Body of a two-jaw pneumatic gripper. Datum: middle of the back face; x forward, y sideways, z jaw travel.
- Two 32 mm pistons, 14 mm long, move 32 mm at x 20, y ±21. Each bore end takes a 34 mm plug, 9 mm thick with a 12 mm inward boss, behind a ring 4 mm deep.
- 14 mm toothed rods at x 49, y ±16; 16 mm bushes, 8 mm long, behind 20 mm wipers.
- Pinion 22 mm across, x 44 to 54, on a 6 mm pin along x; 25 mm front cover.
- Back: M5 at y ±37.5, z ±18; 4 mm dowels at y ±37.5, z 0.
- Side y −42: M6 at x 39, z ±20.5, with 10 mm seats.
- One M5 port opens both jaws, another closes them.
- T-slot sensor, 6.5 mm, beside a piston.
- Closed jaws stand at z ±69.5.
- 8 bar; 63 Nm a jaw.
- 50 yearly; keep it light.

Height comes from the cylinders. Two plugs take 25 mm each, the stroke 32 mm and the piston 14 mm; with 2 mm to spare that is 98 mm. The block is 62 mm deep and 84 mm wide, milled from 6061 and hard anodised, bores included, since the seals run in them.

The pistons must move opposite ways on one port. Drilled galleries therefore join one end of each bore to the other end of its neighbour, and their open mouths are tapped M5 for plugs. The bores are 1 mm wider where air enters, so no seal crosses a sharp edge. The back wall is 3.5 mm thick there: at 8 bar about 4 MPa.

The rod bushes sit near the end faces, 84 mm between middles. If one toothed rod took all 63 Nm, each bush would carry 750 N, or 6.7 MPa.

A ramp beside each ring groove leads the plug's O-ring back into its bore. A flank pocket 15.5 mm deep and two drilled hollows save mass.

CAD program (FreeCAD, mm):

```python
"""Gripper housing."""

import math
import FreeCAD as App
import Part
from FreeCAD import Vector

LEAD_IN = 0.4
DRILL_POINT = 140
PITCH = {2.5: 0.45, 3: 0.5, 4: 0.7, 5: 0.8, 6: 1, 8: 1.25}
SEAL_RIM = 3
RELIEF = 1  # a bore is this much wider where ports break in, so a piston seal passes them untouched
RAMP_ANGLE = 20  # an O-ring that has crossed a circlip groove is led back into its bore by a ramp
RAMP_L = round(LEAD_IN / math.tan(math.radians(RAMP_ANGLE)), 1)
SLOT_MOUTH, SLOT_W, SLOT_LIP, SLOT_DEPTH = 5.2, 6.5, 1.5, 5.5  # T-slot for cylinder sensors
GRIP_X, GRIP_Y, GRIP_Z, GRIP_EDGE = 62, 84, 98, 1.5
GRIP_SCREW = (37.5, 18)
FLANK_POCKET, FLANK_POCKET_DEPTH = ((42.5, 59), (-45, 45)), 15.5
GRIP_BORE = 32
PISTON_AT = (20, 21)
RACK_D = 14
RACK_AT = (49, 16)
RACK_BUSH_L, WIPER_W = 8, 3
CLOSURE_D = 34
CLOSURE_L = 9
CLOSURE_SUNK = 4
OPEN_X, CLOSE_X, GALLERY_Z, DIRECT_Z = 7, 28.5, 30, 26
PINION_TEETH, PINION_W = 20, 10
PLUG_D, PLUG_T, PLUG_SUNK = 25, 5, 1.2
GRIP_SLOT_X = 37.5
# the way each face looks, and the side of its holes that carries the seam, clear of the edges where bores meet
WAY = {
    "+X": (Vector(1, 0, 0), Vector(0, 0, 1)),
    "-X": (Vector(-1, 0, 0), Vector(0, 0, 1)),
    "+Y": (Vector(0, 1, 0), Vector(-1, 0, 1).normalize()),
    "-Y": (Vector(0, -1, 0), Vector(-1, 0, 1).normalize()),
    "+Z": (Vector(0, 0, 1), Vector(1, 0, 0)),
    "-Z": (Vector(0, 0, -1), Vector(1, 0, 0)),
}


class Step:
    """One diameter of a hole; its depth counts from the mouth."""

    def __init__(self, kind, d, depth, through=False, pitch=0, width=0, ramp=False):
        self.kind = kind
        self.d = d
        self.depth = depth
        self.through = through
        self.pitch = pitch
        self.width = width
        self.ramp = ramp


def drilled(d, depth, through=False):
    return [Step("drill", d, depth, through)]


def reamed(d, depth, through=False):
    return [Step("ream", d, depth, through)]


def tapped(d, depth, through=False):
    return [Step("tap", d, depth, through, PITCH[d])]


def sunk(d, depth):
    return [Step("sink", d, depth)]


def seat(d, depth):
    return [Step("seat", d, depth)]


def grooved(d, depth, width, ramp=False):
    return [Step("groove", d, depth, width=width, ramp=ramp)]


def relieved(bore, depth):
    """The wider end of a cylinder, and the cone that leads a seal from it into the bore."""
    return seat(bore + RELIEF, depth) + [Step("cone", bore + 2 * LEAD_IN, depth + LEAD_IN)]


def both(size):
    return (-size, size)


def grid(*axes):
    """Every point that these x, y and z give; each is one size or several."""
    xs, ys, zs = [a if isinstance(a, (tuple, list)) else [a] for a in axes]
    return [Vector(x, y, z) for x in xs for y in ys for z in zs]


def core(step):
    """Diameter and depth of the drill that opens a step."""
    if step.kind == "tap":
        return round(step.d - step.pitch + 0.01, 1), step.depth + (0 if step.through else 2 * step.pitch)
    if step.kind == "ream":
        return step.d - 0.2, step.depth + (0 if step.through else 1)
    return step.d, step.depth


def point_length(d):
    return d / 2 / math.tan(math.radians(DRILL_POINT / 2))


def hole_profile(steps):
    """Radius and height round a hole whose mouth lies at z = 0."""
    bores = [s for s in steps if s.kind != "groove"]
    points, top = [(0, 0)], 0
    for step in bores:
        r = step.d / 2
        lead = LEAD_IN * (top == 0 and step.kind in ("seat", "ream"))
        points += [(r + lead, -top), (r, -top - lead)]
        for ring in steps:
            if ring.kind == "groove" and top < ring.depth <= step.depth:
                near = ring.width - ring.depth
                points += [(r, near), (ring.d / 2, near), (ring.d / 2, -ring.depth), (r + LEAD_IN * ring.ramp, -ring.depth), (r, -ring.depth - RAMP_L * ring.ramp)]
        points.append((round(r - (step.depth - top) * (step.kind == "cone"), 6), -step.depth))
        top = step.depth
    if step.through or step.kind in ("seat", "sink", "cone"):
        return points + [(0, -top)]
    d, depth = core(step)
    return points + [(d / 2, -top), (d / 2, -depth), (0, -depth - point_length(d))]


def hole_tool(mouth, face, steps):
    """The solid that a hole takes away."""
    out, side = WAY[face]
    points = []
    for r, h in hole_profile(steps):
        point = mouth + side * r + out * h
        if not points or point.distanceToPoint(points[-1]) > 1e-5:
            points.append(point)
    section = Part.Face(Part.makePolygon(points + [points[0]]))
    return section.revolve(mouth, out, 360)


def drill(body, table):
    """Cuts a table of holes from a body."""
    for face, at, steps in table.values():
        body = body.cut([hole_tool(mouth, face, steps) for mouth in at])
    return body


def sensor_slot(body):
    """Cuts a T-slot along the +Y flank of a body."""
    mouth = Part.makeBox(SLOT_MOUTH, SLOT_LIP, GRIP_Z, Vector(GRIP_SLOT_X - SLOT_MOUTH / 2, GRIP_Y / 2 - SLOT_LIP, -GRIP_Z / 2))
    room = Part.makeBox(SLOT_W, SLOT_DEPTH - SLOT_LIP, GRIP_Z, Vector(GRIP_SLOT_X - SLOT_W / 2, GRIP_Y / 2 - SLOT_DEPTH, -GRIP_Z / 2))
    return body.cut(mouth).cut(room)


AIR_PORT = tapped(5, 6.5)  # M5 pneumatic port
GRIP_SCREWS = (both(GRIP_SCREW[0]), both(GRIP_SCREW[1]))
CROSS_DRILLING = AIR_PORT + drilled(3.8, GRIP_Y / 2 + 1)
PINION_FLOOR = RACK_AT[0] - PINION_W / 2 - 0.2
# like holes: the way their mouths look, the mouths' middles, and the steps from the mouth inward
GRIPPER_HOUSING_HOLES = {
    "air ports": ("+Y", [Vector(OPEN_X, GRIP_Y / 2, GALLERY_Z), Vector(CLOSE_X, GRIP_Y / 2, -GALLERY_Z)], CROSS_DRILLING),
    "cross drillings": ("-Y", [Vector(OPEN_X, -GRIP_Y / 2, -GALLERY_Z), Vector(CLOSE_X, -GRIP_Y / 2, DIRECT_Z)], CROSS_DRILLING),
    "direct port": ("-Y", grid(CLOSE_X, -GRIP_Y / 2, -DIRECT_Z), AIR_PORT + drilled(4.2, 14)),
    "near side threads": ("-Y", grid(39, -GRIP_Y / 2, both(20.5)), seat(10, 3) + tapped(6, 11)),
    "corner hollow": ("-Z", grid(53, -33, -GRIP_Z / 2), drilled(12, GRIP_Z - 5)),
    "middle hollow": ("-Z", grid(54, 0, -GRIP_Z / 2), drilled(10, 32)),
    "mounting threads": ("-X", grid(0, *GRIP_SCREWS), tapped(5, 8.3)),
    "dowels": ("-X", grid(0, GRIP_SCREWS[0], 0), reamed(4, 5)),
    "pinion room": ("+X", grid(GRIP_X, 0, 0), seat(PLUG_D, PLUG_SUNK + PLUG_T) + sunk(PINION_TEETH + 3.5, GRIP_X - PINION_FLOOR) + reamed(6, 26)),
}
for end, face, z in (("upper", "+Z", GRIP_Z / 2), ("lower", "-Z", -GRIP_Z / 2)):
    closure = seat(CLOSURE_D, CLOSURE_SUNK + CLOSURE_L) + grooved(CLOSURE_D + 1.7, CLOSURE_SUNK, 1.6, ramp=True)  # DIN 472
    closure += relieved(GRIP_BORE, GRIP_Z / 2 - DIRECT_Z + 2.5)
    guide = seat(RACK_D + 2 * SEAL_RIM, WIPER_W) + seat(RACK_D + 2, WIPER_W + RACK_BUSH_L) + drilled(RACK_D + 1, GRIP_Z - WIPER_W - RACK_BUSH_L, True) * (z > 0)
    # the upper gallery drilling runs through to the lower port
    gallery = AIR_PORT + drilled(4.2, GRIP_Z, True) if z > 0 else tapped(5, 6.5, True)
    GRIPPER_HOUSING_HOLES.update({
        f"{end} cylinders": (face, grid(PISTON_AT[0], both(PISTON_AT[1]), z), closure + reamed(GRIP_BORE, GRIP_Z, True) * (z > 0)),
        f"{end} rack guides": (face, grid(RACK_AT[0], both(RACK_AT[1]), z), guide),
        f"{end} galleries": (face, grid((OPEN_X, CLOSE_X), 0, z), gallery),
    })


def gripper_block():
    block = Part.makeBox(GRIP_X, GRIP_Y, GRIP_Z, Vector(0, -GRIP_Y / 2, -GRIP_Z / 2))
    upright = [e for e in block.Edges if abs(e.CenterOfMass.z) < 1e-6]
    block = block.makeChamfer(GRIP_EDGE, upright)
    rims = [e for e in block.Edges if abs(abs(e.CenterOfMass.z) - GRIP_Z / 2) < 1e-6]
    return block.makeChamfer(GRIP_EDGE, rims)


def flank_pocket():
    (x0, x1), (z0, z1) = FLANK_POCKET
    pocket = Part.makeBox(x1 - x0, FLANK_POCKET_DEPTH, z1 - z0, Vector(x0, GRIP_Y / 2 - FLANK_POCKET_DEPTH, z0))
    corners = [e for e in pocket.Edges if e.BoundBox.YLength > FLANK_POCKET_DEPTH / 2]
    corners = [e for e in corners if e.BoundBox.XLength < 1 and e.BoundBox.ZLength < 1]
    return pocket.makeFillet(6.5, corners)


housing = gripper_block()
housing = housing.cut(flank_pocket())
housing = sensor_slot(housing)
housing = drill(housing, GRIPPER_HOUSING_HOLES)

result = housing.removeSplitter()
Part.show(result)
```
